A survey boat's hulls fold on arms. Each arm turns on a pivot pin and rests on a stop pin; a cross plate holds the outer ends of both pins. Your part holds the inner ends, and nothing else supports it.

With the pivot as datum, y outboard and z up, the stop pin is at (-21, 27). Both pins end in pilots 8 mm across and 4.5 mm long, tapped M5. At two of the four places the part also carries a locking plunger with an M16 x 1.5 body, at (-9.3, -19.9).

The cross plate takes the landing load. The worst load on the part is 410 N from the plunger when the boat is lifted, square to the line from the pivot and 7.5 mm from the part's mid-plane; the two pins must carry it off. A panel overhead limits the height to 44 mm above the pivot. The place is splashed with salt water, and pins and plunger are of stainless steel. One design should serve all four places, port and starboard: 160 a year.

Three holes in one plane make this a flat plate. With no bends or countersinks it can be turned over, so one piece fits port and starboard. The plunger's hole is simply left empty at two places.

I cut it from 5 mm 6061. That is just deeper than the 4.5 mm pilots, so a washer and screw on each pin clamp the plate against the pin's shoulder. The pilots' seats are reamed to 8 mm. The plunger's load puts at most 410 + 410 x 22 / 34 = 675 N on the pivot: 675 / (8 x 4.5) = 19 MPa of bearing pressure.

The plunger governs, because it twists the plate: 410 x 7.5 = 3,075 N mm. Even if all of that bends the 19.8 mm of width that remains across its hole, 82 mm³, it gives about 37 MPa. The M16 thread has only 5 mm of depth, so a thin nut backs it.

The outline follows the holes with at least 6.8 mm of metal round each. Its top is 38 mm above the pivot. Powder coat keeps the salt off the faces and edges. The two seats and the thread are masked, so there bare aluminium meets stainless steel: they are packed with marine grease at assembly, or salt water would eat the plate.

The model, in FreeCAD:

```python
"""Cheek. Carries the inner ends of pivot and stop; the bow cheeks also carry the locking plungers.

The sketch's x is y outboard and its y is z up, both from the boat's own origin: the pivot lies at (241, 237).
"""

import math
import FreeCAD as App
import Part
from FreeCAD import Vector

PIVOT = (241, 237)
STOP = (220, 264)
PIN_PILOT = (8, 4.5)
LOCK_R = 22
LOCK_ANGLE = -115
LOCK_THREAD = (16, 26)
CHEEK_T = 5


def polar(radius, angle, centre=(0, 0)):
    return centre[0] + radius * math.cos(math.radians(angle)), centre[1] + radius * math.sin(math.radians(angle))


def outline(*corners):
    """A face through corners (x, y, radius)."""
    points = [Vector(x, y, 0) for x, y, radius in corners]
    arcs, ends = [], []
    for k, (p, corner) in enumerate(zip(points, corners)):
        radius = corner[2]
        u = (points[k - 1] - p).normalize()
        v = (points[(k + 1) % len(points)] - p).normalize()
        half = math.acos(max(-1, min(1, u.dot(v)))) / 2
        back = radius / math.tan(half)
        start, end = p + u * back, p + v * back
        middle = p + (u + v).normalize() * (radius * (1 / math.sin(half) - 1))
        arcs.append(Part.Arc(start, middle, end).toShape())
        ends.append((start, end))
    edges = []
    for arc, a, b in zip(arcs, ends, ends[1:] + ends[:1]):
        edges += [arc, Part.LineSegment(a[1], b[0]).toShape()]
    return Part.Face(Part.Wire(edges))


def holes(places, d):
    """Cylinders of diameter d through the cheek, to be cut."""
    return [Part.makeCylinder(d / 2, CHEEK_T + 2, Vector(x, y, -1)) for x, y in places]


LOCK = polar(LOCK_R, LOCK_ANGLE, PIVOT)

(py, pz), (sy, sz), (ly, lz) = PIVOT, STOP, LOCK
cheek = outline(
    (sy - 12, sz + 11, 9),
    (ly - 16, lz - 15, 12),
    (ly + 15, lz - 15, 12),
    (py + 14, pz + 4, 10),
    (sy + 8, sz + 11, 9),
).extrude(Vector(0, 0, CHEEK_T))
for hole in holes([PIVOT, STOP], PIN_PILOT[0]) + holes([LOCK], LOCK_THREAD[0]):
    cheek = cheek.cut(hole)

result = cheek
Part.show(result)
```
